Six batteries stand round the seat of a small aircraft. Each needs a cover that holds it in place and serves as the cockpit's side wall.

Distances run outward from the craft's centre and up from the floor's top:
- Battery: 400 mm wide, from 555 to 690 mm out, top at 238 mm, mass 21.7 kg. Foam pads of 380 × 100 mm, 6 mm thick and squeezed to about 4 mm, go between it and the cover: one on top and one at mid-height in front.
- Six cooling channels, 40 mm wide at 60 mm pitch, face the seat and must stay open.
- Floor nuts: two M5, 525 mm out and 150 mm to each side.
- Wall nuts: two M8, 695 mm out, 266 mm up and 150 mm to each side.
- The cover must fit a 60° sector.
- A 9 g stop pushes the battery inward with 1,900 N.
- 120 covers a year, removable from the cockpit.

One sheet of 3.04 mm 5052-H32, laser cut and bent three times, makes foot, front, top and back flange. The foot takes the floor screws and the flange the wall screws, so four screws free the cover.

The front stands 549 mm out and the top 242 mm above the foot, which squeezes both pads to 4.2 mm and stops rattle. Twelve slots of 40 × 44 mm, in two rows, face the cooling channels. The 10 mm holes for the M8 screws allow for build errors between floor and wall. In plan the cover tapers from 570 to 470 mm, with a straight run beside each bend so that the sheet folds cleanly.

The 9 g stop sets the sheet's thickness. 1,900 N through the pad bends the front with about 60 N m at the slots, where 330 mm of its width is left. In 1.21 mm sheet that would make about 750 MPa, nearly four times the yield of 193 MPa, so it would bulge towards the seat. In 3.04 mm it makes 6 × 60,000 / (330 × 3.04²), or about 120 MPa. This costs 1.1 kg more for each cover. The thicker foot also needs floor screws 2 mm longer, M5 × 10 instead of M5 × 8, which are asked of the floor's designer. Whether the screws still hold the battery must be tested.

The model, in build123d:

```python
"""Pack cover. One side of the cockpit tub; holds its pack down and in.
x points outward from the craft's centre. The floor's top lies at z = -316.1."""

import math
from build123d import *

COVER_T = 3.04  # keeps the front under its yield in a 9 g stop
SHEET = 1.52
SHELF = 2.28
CLEAR = {3: 3.4, 4: 4.5, 5: 5.5, 6: 6.6, 8: 9, 10: 11}  # holes for screws
SECTOR = 60
FRAME_H = 358
POST_AT = 750
POST_WIDE = 101.6
RAIL = 38.1
COS, SIN = math.cos(math.radians(SECTOR / 2)), math.sin(math.radians(SECTOR / 2))
RAIL_AT = POST_AT * COS + POST_WIDE / 2 * SIN
RAIL_OUT = RAIL_AT + RAIL / 2
PACK = (135, 400, 240)
TRAY_Z = RAIL - FRAME_H
TONGUE_CORNER = 8
FLOOR_Z = TRAY_Z + SHEET
FLOOR_TOP = FLOOR_Z + SHELF
FLOOR_SCREW = (525, 150)
COVER_X, COVER_FOOT, COVER_SCREW_Z, COVER_EDGE = 549, 513, -50, 16
COVER_HALF, COVER_NECK, COVER_SQUARE = 285, 235, 12  # it tapers, but for a square run beside each bend
COVER_HOLE, COVER_SLOT, COVER_SLOT_Z, CHANNELS, CHANNEL_PITCH = 10, (40, 44), 80, 6, 60  # slots face the pack's cooling channels
PAD_FITTED = 4.2
SIDES = (1, -1)
COVER_SCREWS = [Pos(0, s * FLOOR_SCREW[1], COVER_SCREW_Z) * Rot(Y=-90) for s in SIDES]
TRAY_NUTS = [Pos(FLOOR_SCREW[0], s * FLOOR_SCREW[1]) for s in SIDES]


def folded(points, thickness, radius=None):
    """The section of a bent sheet from the corners of its middle line. The inside radius is one thickness unless given."""
    with BuildSketch() as section:
        for side in (Side.LEFT, Side.RIGHT):
            with BuildLine():
                FilletPolyline(*points, radius=(radius or thickness) + thickness / 2)
                offset(amount=thickness / 2, side=side)
            make_face()
    return section.sketch


foot, top, back = FLOOR_TOP + COVER_T / 2, FLOOR_Z + PACK[2] + PAD_FITTED + COVER_T / 2, RAIL_OUT - COVER_T / 2
plan = [(COVER_FOOT, COVER_HALF), (COVER_X + COVER_SQUARE, COVER_HALF), (back - COVER_SQUARE, COVER_NECK), (RAIL_OUT, COVER_NECK)]
with BuildPart() as cover:
    with BuildSketch(Plane.XZ):
        add(folded([(COVER_FOOT, foot), (COVER_X, foot), (COVER_X, top), (back, top), (back, COVER_SCREW_Z + COVER_EDGE)], COVER_T))
    extrude(amount=COVER_HALF, both=True)
    with BuildSketch():
        Polygon(*[(x, -y) for x, y in plan], *reversed(plan), align=None)
    extrude(amount=-FRAME_H, mode=Mode.INTERSECT)
    with Locations(*TRAY_NUTS):
        Hole(CLEAR[6] / 2)
    with Locations((back, 0)), Locations(*COVER_SCREWS):
        Hole(COVER_HOLE / 2, 5)
    with BuildSketch(Plane.YZ.offset(COVER_X)), Locations((0, FLOOR_Z + PACK[2] / 2)), GridLocations(CHANNEL_PITCH, 2 * COVER_SLOT_Z, CHANNELS, 2):
        RectangleRounded(*COVER_SLOT, TONGUE_CORNER)
    extrude(amount=COVER_T, both=True, mode=Mode.SUBTRACT)

result = cover.part
```
